One link of a small robot's lifting arm is turned by a servo; 10,000 are needed a year. At its rear it bolts to the flat face of a servo horn, 19 mm across, with M3 threads on a 14 mm circle. In the middle a screw head of 4.4 mm stands 0.7 mm proud. At its front, 50 mm from the servo's axis, it holds a flanged ball bearing of 8 mm outside diameter, with a 9.2 mm flange. It swings from 36° below level to 44° above. A plate's edge lies 11 mm ahead of the servo's axis and 10 mm below it, and the round eye of a parallel link, 5.3 mm in radius, lies 16 mm above it. If the fork jams, the servo stalls at 0.2 N m and the link takes 22 N along its length as well.

A straight link would foul the plate. At 36° down its centreline passes 1.6 mm from the edge, and the shank is 5.5 mm wide. So the link has a knee, about 14 mm ahead of the servo's axis and nearly 4 mm above the line of centres, which clears the edge by over 2 mm. At 44° up the knee just reaches the eye above.

It is stamped from 1.5 mm 5052-H32. A bar 6.4 mm wide spans two opposite horn screws, and a 5 mm hole clears the head between them. The front eye is reamed to 8.03 mm so that the bearing can be bonded in.

Three 3 mm holes run along the shank. The one nearest the knee is the weakest place when the fork jams: (4 × 30 + 22 × 3.3) / 6.3 + 22 / 3.75 = 36 N/mm², against a yield of about 190.

The model, in CadQuery:

```python
"""Driven link."""

from math import atan2, degrees, hypot
import cadquery as cq

M3_CLEAR = 3.2
BEARING_D = 8
BEARING_BOND = 0.03
T = 1.5
LINK_L, LINK_W, LINK_EYE_R, LINK_KNEE, LINK_HOLE, LINK_HOLE_PITCH = 50, 5.5, 5.3, (13.5, 4), 3, 10
DISC_PCD = 14
DRIVEN_BOSS_R, DRIVEN_HEAD_W, DRIVEN_HOLE = 5, 6.4, 5
KNEE_ANGLE = degrees(atan2(LINK_KNEE[1], LINK_KNEE[0]))


def link_shank():
    """Knee, shank and front eye, with the centres of the shank's holes; the rear pivot is the origin and the front one lies on -x."""
    pivot, knee, eye = cq.Vector(0, 0, 0), cq.Vector(-LINK_KNEE[0], LINK_KNEE[1], 0), cq.Vector(-LINK_L, 0, 0)
    up = cq.Vector(0, 0, 1)
    n1 = up.cross((knee - pivot).normalized())
    n2 = up.cross((eye - knee).normalized())
    side1, side2 = n1 * (LINK_W / 2), n2 * (LINK_W / 2)
    miter = (side1 + side2) * (1 / (1 + n1.dot(n2)))
    inner, outer = knee + miter, knee - miter
    corners = [pivot + side1, inner, eye + side2, eye - side2, outer, pivot - side1]
    shank = (
        cq.Workplane("XY")
        .polyline([(p.x, p.y) for p in corners])
        .close()
        .extrude(T)
        .edges("|Z")
        .edges(cq.selectors.NearestToPointSelector((inner.x, inner.y, T / 2)))
        .fillet(3 * LINK_W - LINK_W / 2)
        .edges("|Z")
        .edges(cq.selectors.NearestToPointSelector((outer.x, outer.y, T / 2)))
        .fillet(3 * LINK_W + LINK_W / 2)
    )
    front_eye = cq.Workplane("XY").center(-LINK_L, 0).circle(LINK_EYE_R).extrude(T)
    holes = [eye + (knee - eye).normalized() * (LINK_HOLE_PITCH * k) for k in (1, 2, 3)]
    return shank.union(front_eye), [(p.x, p.y) for p in holes]


def is_neck(edge):
    """Whether an upright edge lies where a bar meets the boss or the front eye."""
    c = edge.Center()
    on_boss = abs(hypot(c.x, c.y) - DRIVEN_BOSS_R) < 0.01
    on_eye = abs(hypot(c.x + LINK_L, c.y) - LINK_EYE_R) < 0.01 and c.x > -LINK_L
    return on_boss or on_eye


shank, holes = link_shank()
head = (
    cq.Workplane("XY")
    .transformed(rotate=(0, 0, -KNEE_ANGLE))
    .slot2D(DISC_PCD + DRIVEN_HEAD_W, DRIVEN_HEAD_W)
    .extrude(T)
)
boss = cq.Workplane("XY").circle(DRIVEN_BOSS_R).extrude(T)

link = shank.union(head).union(boss).edges("|Z").filter(is_neck).fillet(1.5)
link = (
    link.faces(">Z")
    .workplane(origin=(0, 0, 0))
    .pushPoints(holes)
    .hole(LINK_HOLE)
    .polarArray(DISC_PCD / 2, -KNEE_ANGLE, 360, 2)
    .hole(M3_CLEAR)
    .pushPoints([(0, 0)])
    .hole(DRIVEN_HOLE)
    .pushPoints([(-LINK_L, 0)])
    .hole(BEARING_D + BEARING_BOND)
)

result = link
```
